Job: press a 16 mm steel ball up into its housing when the user locks a small ball head, and let it swivel when unlocked. All heights are from the ball's centre.

The part slides in a 17 mm bore below the ball. Under it, a zinc wedge 8 mm wide moves along x on a floor at −13. The wedge's top slopes at 30°, passes −10.8 on the axis and rises toward −x. It lifts with about 1.1 kN. An M2 screw through the wall on the +x side, centred at −10, has its tip 7 mm from the axis; use it to keep the part from turning. On release the part must be able to sink by about 0.6 mm.

The ball is nickel plated and the wedge greased. Make 200,000 a year, for indoor use.

The ball and the wedge both slide on this part under load, so I choose acetal, injection moulded in a straight pull.

The body is 16.8 mm across at the top and 8 mm high, which leaves 0.1 mm a side in the bore. Its top is a spherical seat of the ball's own radius, reaching up to −3.5. Seen from above that is 162 mm², so 1.1 kN gives 7 MPa. A channel 8.4 mm wide with a 30° roof takes the wedge. The thinnest place between ball and wedge is 1.35 mm, and it is only squeezed.

A keyway 2.3 mm wide, open at the bottom, straddles the M2 screw and leaves 1 mm above it for the cup to sink. Five small core holes lighten the thick side. The gate sits on a flat 0.7 mm clear of the bore, so its stub cannot scrape.

The model, in CadQuery:

```python
"""Seat cup."""

from math import cos, radians, sin, tan
import cadquery as cq

GATE_ROOM = 0.6  # for the vestige of a gate, which stands up to 0.5 proud
BALL_D = 16
BORE_D = 17
CUP_TOP = -3.5
CUP_BOTTOM = -11.5
CUP_CORE_R = 6.3
CUP_CORES = (-90, -60, -30, 30, 60)
RAMP = 30
RAMP_Z = -10.8
WEDGE_W = 8
GUIDE_Z = -10
GUIDE_D = 2
GUIDE_LEN = 5
GUIDE_SEAT = 12


def flared(workplane, length, width, depth, draft):
    """A block that goes down from a workplane and widens by the draft angle on all sides."""
    growth = 2 * depth * tan(radians(draft))
    return (
        workplane.rect(length, width)
        .workplane(offset=-depth)
        .rect(length + growth, width + growth)
        .loft(ruled=True)
    )


RAMP_PLANE = cq.Plane(cq.Location((0, 0, RAMP_Z), (0, RAMP, 0)))

r = BORE_D / 2 - 0.1
cup = (
    cq.Workplane("XZ")
    .polyline([(0, CUP_BOTTOM), (r - 0.1, CUP_BOTTOM), (r, CUP_TOP), (0, CUP_TOP)])
    .close()
    .revolve(360, (0, 0, 0), (0, 1, 0))
    .cut(cq.Workplane("XY").sphere(BALL_D / 2))
)

# a flat keeps the gate off the housing's bore
flat_plane = cq.Plane(cq.Location((0, r - GATE_ROOM, CUP_TOP), (89, 0, 0)))
cup = cup.cut(cq.Workplane(flat_plane).rect(30, 30).extrude(-5))

# channel for the wedge
cup = cup.cut(flared(cq.Workplane(RAMP_PLANE), 30, WEDGE_W + 0.4, 10, 1))

# keyway for the guide screw
keyway_start = GUIDE_SEAT - GUIDE_LEN - 0.3
keyway = cq.Workplane("XY", origin=(keyway_start + 4 / 2, 0, GUIDE_Z + GUIDE_D))
cup = cup.cut(flared(keyway, 4, GUIDE_D + 0.3, 5, 0.6))

core = cq.Solid.makeCone(1, 0.9, 4.2)
cores = (
    cq.Workplane("XY", origin=(0, 0, CUP_BOTTOM))
    .pushPoints([(CUP_CORE_R * cos(radians(a)), CUP_CORE_R * sin(radians(a))) for a in CUP_CORES])
    .eachpoint(lambda loc: core.moved(loc), useLocalCoordinates=True)
)
cup = cup.cut(cores)

result = cup
```
